Servo motor shaft, 10,000 a year. Datum: the motor's mounting face z = 0, z to the rear.

- Output: 19 h6 from z = -39; keyway for a 6 mm key to DIN 6885, 25 mm long; M6 thread in the end; a pushed-on hub must stop ahead of the spigot, whose front is at z = -3
- Lip seal for a 20 mm shaft, z = -3 to 2
- Front bearing, bore 20 mm, z = 4 to 18, held both ways, fitted from the front
- Rotor core and end rings, bore 22 mm, z = 27 to 77, pressed on from the rear
- Rear bearing, bore 15 mm, z = 84 to 93
- Encoder magnet holder, bore 8 mm, resting at z = 101, with a set screw at z = 106; the magnet begins at z = 112
- Loads: 390 N across at the output end, 150 N along either way, 7.16 N m peak, 5,000 rpm

Everything slides on from one end or the other, so the diameters step down both ways from a 26 mm collar. The collar is the stop for the front bearing on one side and for the rotor on the other.

C45 is turned from bar, and the fits are ground. The worst section is the retaining ring's groove ahead of the front bearing, 19 mm across. It sees 390 N × 43 mm / 673 mm³ = 25 MPa in bending, low for this steel even with the notch. At peak torque the key presses with 7.16 N m / 9.5 mm = 754 N on a flank of about 22 x 3 mm, or 11 MPa.

The seal's track is 19.9 mm, within 0.02 mm either way, and so 0.1 mm below the journal, so the bearing passes over it without scoring it. The track is hardened against the lip. A 20 mm lip seal calls for a shaft to h11, 19.87 to 20 mm; a track of 19.8 mm would be 0.07 mm too small, and the lip would grip it less than it should. The step from 19 to 19.9 mm at z = -5.5 also stops the hub, 2.5 mm ahead of the spigot.

The core seat is 22.04 mm and knurled, to carry torque. The tail ends at z = 110, short of the magnet, and has a flat for the set screw.

CAD program (FreeCAD, mm):

```python
"""Shaft. The keyway and the tail's flat lie toward +y; the core seat is knurled."""

import math

import FreeCAD as App
import Part
from FreeCAD import Vector

LEAD_IN = 0.5
TAP_DRILL = {3: 2.5, 4: 3.3, 6: 5.0}
FRONT_BEARING, REAR_BEARING = (20, 47, 14), (15, 32, 9)  # 6204 locked, 6002 floating
FRONT_BEARING_Z, REAR_BEARING_Z = 4, 84
JOURNAL_OVER = 0.01
FRONT_BEARING_END = FRONT_BEARING_Z + FRONT_BEARING[2]
SHAFT_GROOVE_D = 19
SHAFT_GROOVE_W = 1.3
RING_PLAY = 0.05
SHAFT_GROOVE_Z = FRONT_BEARING_Z + RING_PLAY - SHAFT_GROOVE_W
SHEET = 0.5
SHEETS = 92
STACK_Z = 29
STACK = SHEET * SHEETS
STACK_END = STACK_Z + STACK
CORE_BORE = 22
CORE_FIT = 0.04
BALANCE_T = 2
SHAFT_D, SHAFT_OUT, SHAFT_STEP, RAMP = 19, 39, 5.5, 30  # a hub that is pushed home stops on the step, clear of spigot and seal
TRACK_D, TRACK_END = 19.9, 1  # the seal's track, within 0.02 either way: h11 for the lip, yet smaller than the journal, so that the bearing passes without scoring it
KEY_W = 6
KEY_L = 25
KEY_DEPTH = 3.5
END_THREAD, END_DRILL, END_SINK = 20, 25, 7.6
COLLAR_D, COLLAR_END, CORE_SEAT_END = 26, STACK_Z - BALANCE_T, STACK_END + BALANCE_T + 1
REAR_SHOULDER_D, NECK_D, NECK_Z, TAIL_D, TAIL_Z, TAIL_END = 19.5, 12, 94, 8, 101, 110
TAIL_PLAY, FLAT_DEPTH, FLAT_L = 0.02, 0.6, 7


def lean(height, angle):
    return height * math.tan(math.radians(angle))


def outline(points):
    """A closed polygon, the half section (r, z) of a round piece."""
    corners = [Vector(r, 0, z) for r, z in points]
    return Part.Face(Part.makePolygon(corners + corners[:1]))


def shaft_profile():
    """The shaft's outside as (r, z), from the output end to the tail."""
    end, front, rear = SHAFT_D / 2, (FRONT_BEARING[0] + JOURNAL_OVER) / 2, (REAR_BEARING[0] + JOURNAL_OVER) / 2
    track, core, tail, c = TRACK_D / 2, (CORE_BORE + CORE_FIT) / 2, (TAIL_D - TAIL_PLAY) / 2, LEAD_IN
    return [(end - c, -SHAFT_OUT), (end, c - SHAFT_OUT), (end, -SHAFT_STEP), (track, lean(track - end, 90 - RAMP) - SHAFT_STEP),
            (track, TRACK_END), (front, TRACK_END + lean(front - track, 90 - RAMP)), (front, FRONT_BEARING_END),
            (COLLAR_D / 2 - c, FRONT_BEARING_END), (COLLAR_D / 2, FRONT_BEARING_END + c), (COLLAR_D / 2, COLLAR_END), (core, COLLAR_END),
            (core, CORE_SEAT_END - 2 * c), (core - c, CORE_SEAT_END), (REAR_SHOULDER_D / 2, CORE_SEAT_END), (REAR_SHOULDER_D / 2, REAR_BEARING_Z),
            (rear, REAR_BEARING_Z), (rear, NECK_Z - 2 * c), (rear - c, NECK_Z), (NECK_D / 2, NECK_Z), (NECK_D / 2, TAIL_Z), (tail, TAIL_Z),
            (tail, TAIL_END - c), (tail - c, TAIL_END)]


origin, axis = Vector(0, 0, 0), Vector(0, 0, 1)
groove = SHAFT_GROOVE_Z + SHAFT_GROOVE_W
shaft = outline([(0, -SHAFT_OUT), *shaft_profile(), (0, TAIL_END)]).revolve(origin, axis, 360)
shaft = shaft.cut(
    outline([(SHAFT_GROOVE_D / 2, groove), (SHAFT_GROOVE_D / 2, groove - SHAFT_GROOVE_W), (COLLAR_D, groove - SHAFT_GROOVE_W), (COLLAR_D, groove)])
    .revolve(origin, axis, 360))

# threaded and countersunk hole in the output end
end_face = Vector(0, 0, -SHAFT_OUT)
shaft = shaft.cut(Part.makeCylinder(6 / 2, END_THREAD, end_face, axis))
shaft = shaft.cut(Part.makeCone(END_SINK / 2, 0, END_SINK / 2, end_face, axis))
shaft = shaft.cut(Part.makeCylinder(TAP_DRILL[6] / 2, END_DRILL, end_face, axis))

# keyway, open at the output end and round at the other
key_y = SHAFT_D / 2 - KEY_DEPTH
key_start, key_end = -SHAFT_OUT - KEY_L, -SHAFT_OUT + KEY_L
left, right = Vector(-KEY_W / 2, key_y, key_end - KEY_W / 2), Vector(KEY_W / 2, key_y, key_end - KEY_W / 2)
sides = Part.makePolygon([left, Vector(-KEY_W / 2, key_y, key_start), Vector(KEY_W / 2, key_y, key_start), right])
round_end = Part.Arc(right, Vector(0, key_y, key_end), left).toShape()
keyway = Part.Face(Part.Wire(sides.Edges + [round_end])).extrude(Vector(0, KEY_W, 0))
shaft = shaft.cut(keyway)

# flat on the tail
shaft = shaft.cut(Part.makeBox(TAIL_D, TAIL_D, FLAT_L, Vector(-TAIL_D / 2, TAIL_D / 2 - FLAT_DEPTH, TAIL_END - FLAT_L)))

result = shaft.removeSplitter()
Part.show(result)
```
